We need the plates that anchor the slew cylinders of a seabed mining vehicle inside its hull. Each cylinder's eye sits on an upright pin between two of these plates, one above it and one below.

Take the pin's axis as datum. An upright hull wall faces it 310 mm aft, and two webs, 40 mm thick, stiffen that wall from behind, 200 mm to either side of the axis. The wall also has a 300 mm hole, centred 400 mm from the axis toward the hull's middle and 50 mm below the cylinder's line. The plates' mid-planes lie 145 mm above and below that line. The pin is held in a turned boss, 230 mm outside and 100 mm long, which your plate has to carry at mid-length. The eye has a radius of 150 mm. The cylinder's barrel, 380 mm across, begins 190 mm ahead of the axis and reaches above and below into the plates' height.

The cylinder pushes with 2.01 MN and pulls with 1.37 MN, shared by the two plates. Its line swings between 4° and 11° from straight ahead. The bay is flooded with sea water and some sand. Four are needed a year.

Each plate takes half the cylinder's force: 1.0 MN in push and 0.69 MN in pull, at up to 11° off the wall's normal. A flat plate in line with the force does this best, so I flame-cut it from 60 mm S355 and weld it to the wall.

The nose is a 180 mm radius round the boss, which leaves 65 mm of plate on each side of the 230.4 mm hole. In pull that section sees 687 kN / (2 × 65 × 60) = 88 MPa, without counting the boss. The nose clears the end of the barrel by 10 mm, so it can't grow. The 0.4 mm of play lets the boss be set true before it is welded in.

From the nose the edges run straight out to a root 440 mm wide. That just covers both webs behind the wall, so the force goes into them and doesn't bend the wall. At the root, push gives 38 MPa and the side component, 195 kN on 310 mm, adds 31, which S355 carries easily.

A root of 600 mm would lower both stresses, but the lower plate's inboard corner would hang up to 35 mm over the hole in the wall, where it can't be welded. At 440 mm that corner stays 41 mm from the hole's edge, which leaves room for the weld round it.

Paint runs thin on sharp edges, so the whole outline has 0.5 mm ground off before blasting. At the root the weld covers it.

CAD program (CadQuery, mm):

```python
"""Anchor lug."""

import math
import cadquery as cq

GAP = 0.2  # fit-up for welding; a cut hole is dressed to the measured tube or boss that it takes
EDGE_BREAK = 0.5  # ground onto the cut edges that stand free, before blasting
MEDIUM_BOSS = 230
WEB_T = 40
BEAMS = (3400, 7400)
BEAM_HALF = 450
LUG_T = 60
SLEW_ANCHOR = (750, 2620)
EYE_R = 180
ROOT_HALF = 220

back = BEAMS[0] - BEAM_HALF - WEB_T / 2 - SLEW_ANCHOR[1]

# The direction of the outward normal where the right flank leaves the eye
turn = math.atan2(back, ROOT_HALF) - math.acos(EYE_R / math.hypot(ROOT_HALF, back))
x, y = EYE_R * math.cos(turn), EYE_R * math.sin(turn)

# The root ends level with the webs behind the wall, clear of the wall's hole
result = (
    cq.Workplane("XY")
    .moveTo(-x, y)
    .threePointArc((0, -EYE_R), (x, y))
    .lineTo(ROOT_HALF, back)
    .lineTo(-ROOT_HALF, back)
    .close()
    .extrude(LUG_T)
    .faces("|Z")
    .edges()
    .chamfer(EDGE_BREAK)
    # The cut hole for a boss
    .faces(">Z")
    .workplane(origin=(0, 0, 0))
    .hole(MEDIUM_BOSS + 2 * GAP)
)
```
